An alternator stands on two rubber mounts, and this part lies between one mount and the frame above it. Taking the mount's axis as datum, an M16 bolt goes down into the mount there, and the frame comes down in two upright steel webs, 15 mm thick, centred 115 mm to either side along the shaft and reaching from 70 mm inboard to 40 mm outboard. An M8 earth screw is wanted 60 mm along and 25 mm outboard. The mount is rated for 1200 kg; 800 parts a year are needed, and they stand in a damp engine bay.

The mount pushes up midway between the webs, so this is a short beam with a hole at its worst place. With 11.8 kN over 230 mm the moment is 680 N m. A plate 130 mm wide and 20 mm thick, less its 17.5 mm hole, sees 90 MPa, which leaves room for a jolt of twice the load. At 15 mm it would be 160 MPa, and the same jolt would bend it.

Flat S235 plate, laser-cut, is enough, since it welds straight to the webs. I make it 300 mm long and let it pass the webs by 10 mm on the inboard and outboard sides, so that there is a ledge for the weld all round. The M8 earth hole is tapped in the plate itself, clear of the mount bolt's head. Paint follows the welding, with the M8 thread and a 30 mm circle round it on the upper face masked: the frame stands on rubber, so the earth lug must lie on bare steel. Once the screw is tight, the joint is sealed against the damp.

The part in CadQuery (millimetres):

```python
"""Alternator foot. The origin lies level with its underside and in line with the shaft, 370 inboard of the mount's axis; y points outboard."""

import cadquery as cq


def about(middle, size):
    return middle - size / 2, middle + size / 2


CLEAR = {4: 4.5, 4.8: 5.5, 5: 5.5, 6: 6.6, 6.3: 7, 8: 9, 10: 11, 12: 13.5, 16: 17.5, 20: 22}
BEAM_X = (745, 2085, 3460)
MEMBER_X = {"rear": 290, "pedestal": BEAM_X[0], "alternator": 1400, "flywheel": BEAM_X[1], "front": 3300, "radiator": 3950}
MOUNT_Y = 370
FOOT_T = 20
CRANK_X = 2010
FOOT_X = about(MEMBER_X["alternator"] - CRANK_X, 300)
FOOT_Y = (290, 420)

FOOT_EARTH = (60, MOUNT_Y + 25)

foot = (
    cq.Workplane("XY")
    .center(0, (FOOT_Y[0] + FOOT_Y[1]) / 2)
    .rect(FOOT_X[1] - FOOT_X[0], FOOT_Y[1] - FOOT_Y[0])
    .extrude(FOOT_T)
    .edges("|Z")
    .fillet(10)
    .faces(">Z")
    .workplane(origin=(0, 0, FOOT_T))
    .pushPoints([(0, MOUNT_Y)])
    .hole(CLEAR[16])
    .faces(">Z")
    .workplane(origin=(0, 0, FOOT_T))
    .pushPoints([FOOT_EARTH])
    .hole(8)
)

result = foot
```
